Behind the rotor of a flail mower, stones and cuttings leave at up to 45 m/s. Something must hang there that stops them but gives way to stumps and ground.

It goes on the flat rear wall of the steel hood, under a clamp strip 30 mm high. Datum: the line of eight M8 bolts, spaced 134 mm apart and centred on the hood. The hood's wall ends 24 mm below that line and starts to curve 31 mm above it. End plates close the hood at both sides, 980 mm apart. With the head at its lowest cut, the ground is 170 mm below the bolts.

Expect wet grass, frost and sun. 300 a year.

It has to yield to a stump and spring back, yet stop a stone, so I use one sheet of 6 mm natural rubber. Cutting it from sheet needs no mould, which suits 300 a year. Natural rubber takes wet and frost well, but plain grades crack in sun and ozone, so the sheet must be ordered in an outdoor grade with antiozonant and UV protection.

The sheet is 970 mm wide, so it swings with 5 mm to spare at each end plate. It hangs 139 mm below the bolts. That leaves a gap of about 31 mm over level ground at the lowest cut, so it closes most of the opening without dragging all the time. About 115 mm of it hangs free below the steel.

Above the bolts it reaches 21 mm, which gives the strip rubber to clamp over its full height and stays on the flat part of the wall. The eight holes are 9 mm, and the outer ones keep 11.5 mm of rubber to the edge.

CAD program (CadQuery, mm):

```python
"""Rear flap."""

import cadquery as cq

CUT_WIDTH = 960
HEAD_HALF = CUT_WIDTH // 2 + 10
FLAP_Z = (-150, 10)
FLAP_T = 6
FLAP_BOLT_Z = -11
FLAP_BOLT_YS = [134 * (k - 3.5) for k in range(8)]
CLEAR = {3: 3.4, 4: 4.5, 6: 6.6, 8: 9, 10: 11, 12: 13}


def flap_sheet(z_from, z_to, t):
    return (
        cq.Workplane("XY")
        .center(0, (z_from + z_to) / 2 - FLAP_BOLT_Z)
        .rect(2 * HEAD_HALF - 10, z_to - z_from)
        .extrude(t)
        .edges("|Z")
        .fillet(3)
        .faces(">Z")
        .workplane(origin=(0, 0, t))
        .pushPoints([(y, 0) for y in FLAP_BOLT_YS])
        .hole(CLEAR[8])
    )


result = flap_sheet(*FLAP_Z, FLAP_T)
```
